Two of the four motors on a small quadcopter hang below the main plate, and each needs a carrier. From the craft's centre, seen from above, the motor axis is at (23, 23). The motor's flat face bolts up against the underside of your part with three M1.4 screws on a 6.6 mm circle, one pointing directly away from the centre; its 1.5 mm shaft ends at that face. Two M2 screws come down from the main plate through spacers 4 mm across at (20.3, 13.5) and (15.4, 29.7), into nuts under your part. Stay at least 20 mm from the centre along the diagonal, where a motor plug sits.

The rotor lifts with about 1 N. In a bump the 4.3 g motor and propeller load the part with about 4 N. Make it the same for both motors; we need 600 a year, for dry indoor use.

The load is small: the motor axis lies 5.3 mm outside the line between the hanger screws, so 4 N bends the part with about 21 N mm. Even if one ear took all of it, the 2.5 mm left beside its 2.1 mm hole would see 21/(2.5 × 2²/6) = 13 MPa in a 2 mm plate. I use FR4, drilled and routed: it is flat, stiff and quick to cut in this number.

The outline follows the work. Two lobes of 2.5 mm radius surround two of the three 1.5 mm motor holes, the third lies in the body of the plate, and two ears of about 2.3 mm radius surround the hanger holes. A 3.2 mm hole clears the shaft's end. The inner side has a straight cut square to the diagonal, 21.6 mm out from the craft's centre, which keeps the plate clear of the motor plug. Turned half a turn about the centre, the same plate serves the opposite motor.

CAD program (FreeCAD, mm):

```python
"""Motor plate. Its origin is the craft's, so that it shares the main plate's sizes."""

import math

import FreeCAD as App
import Part
from FreeCAD import Vector

M2_CLOSE = 2.1  # in the narrow ears
M14_CLEAR = 1.5
PLATE_T = 2.0
MOTOR_XY = 23.0
MOTOR_PCD = 6.6  # three M1.4, the mount of 08xx to 11xx motors
HUNG_LOBE_R = 2.5
SHAFT_HOLE = 3.2
HANGERS = [(20.3, 13.5), (15.4, 29.7)]  # the screws of a motor plate
EAR_R = 2.3


def polar(r, angle, about=(0, 0)):
    return (about[0] + r * math.cos(math.radians(angle)), about[1] + r * math.sin(math.radians(angle)))


def motor_holes(x, y):
    """One of a motor's three screws points away from the craft's middle."""
    return [polar(MOTOR_PCD / 2, math.degrees(math.atan2(y, x)) + 120 * k, (x, y)) for k in range(3)]


def rounded(corners):
    """A face through corners (x, y, radius), facing +Z."""
    edges, ends = [], []
    for before, (x, y, r), after in zip(corners[-1:] + corners[:-1], corners, corners[1:] + corners[:1]):
        p = Vector(x, y, 0)
        a = (Vector(before[0], before[1], 0) - p).normalize()
        b = (Vector(after[0], after[1], 0) - p).normalize()
        half = a.getAngle(b) / 2
        middle = p + (a + b).normalize() * (r / math.sin(half) - r)
        ends.append((p + a * (r / math.tan(half)), middle, p + b * (r / math.tan(half))))
    for (start, middle, end), following in zip(ends, ends[1:] + ends[:1]):
        edges.append(Part.Arc(start, middle, end).toShape())
        edges.append(Part.LineSegment(end, following[0]).toShape())
    return Part.Face(Part.Wire(edges))


def lobe_corners():
    """Round a motor, from the first hanger's ear to the throat before the second."""
    r = HUNG_LOBE_R
    tip = polar(MOTOR_PCD / 2 + 2 * r, 45, (MOTOR_XY, MOTOR_XY))
    shoulder = polar((tip[1] - (MOTOR_XY - MOTOR_PCD / 2 - r + 0.1)) / math.cos(math.radians(15)), -105, tip)
    throat = polar(3.1 * r, 195, tip)
    ear_x, ear_y = HANGERS[0]
    ear = [(ear_x + EAR_R, ear_y - EAR_R * (1 + math.sqrt(2)), EAR_R), (ear_x + EAR_R, shoulder[1] - 0.8, 1.2)]
    return ear + [(*shoulder, r), (*tip, r), (*throat, 2)]


def hole(x, y, diameter):
    return Part.makeCylinder(diameter / 2, PLATE_T + 2, Vector(x, y, -1))


lobe = lobe_corners()
way = 138  # of the outer ear, along the main plate's edge
nose = polar(EAR_R, way, HANGERS[1])
outer, inner = polar(EAR_R, way - 90, nose), polar(EAR_R, way + 90, nose)
heel = polar(5.5, way + 180, inner)
back = (heel[0], sum(HANGERS[0]) - EAR_R * math.sqrt(2) - heel[0])
outline = rounded(lobe + [(*outer, EAR_R - 0.1), (*inner, EAR_R - 0.1), (*heel, 2), (*back, 2)])
plate = outline.extrude(Vector(0, 0, PLATE_T))

holes = [hole(x, y, M2_CLOSE) for x, y in HANGERS]
holes.append(hole(MOTOR_XY, MOTOR_XY, SHAFT_HOLE))
holes += [hole(x, y, M14_CLEAR) for x, y in motor_holes(MOTOR_XY, MOTOR_XY)]

result = plate.cut(holes)
Part.show(result)
```
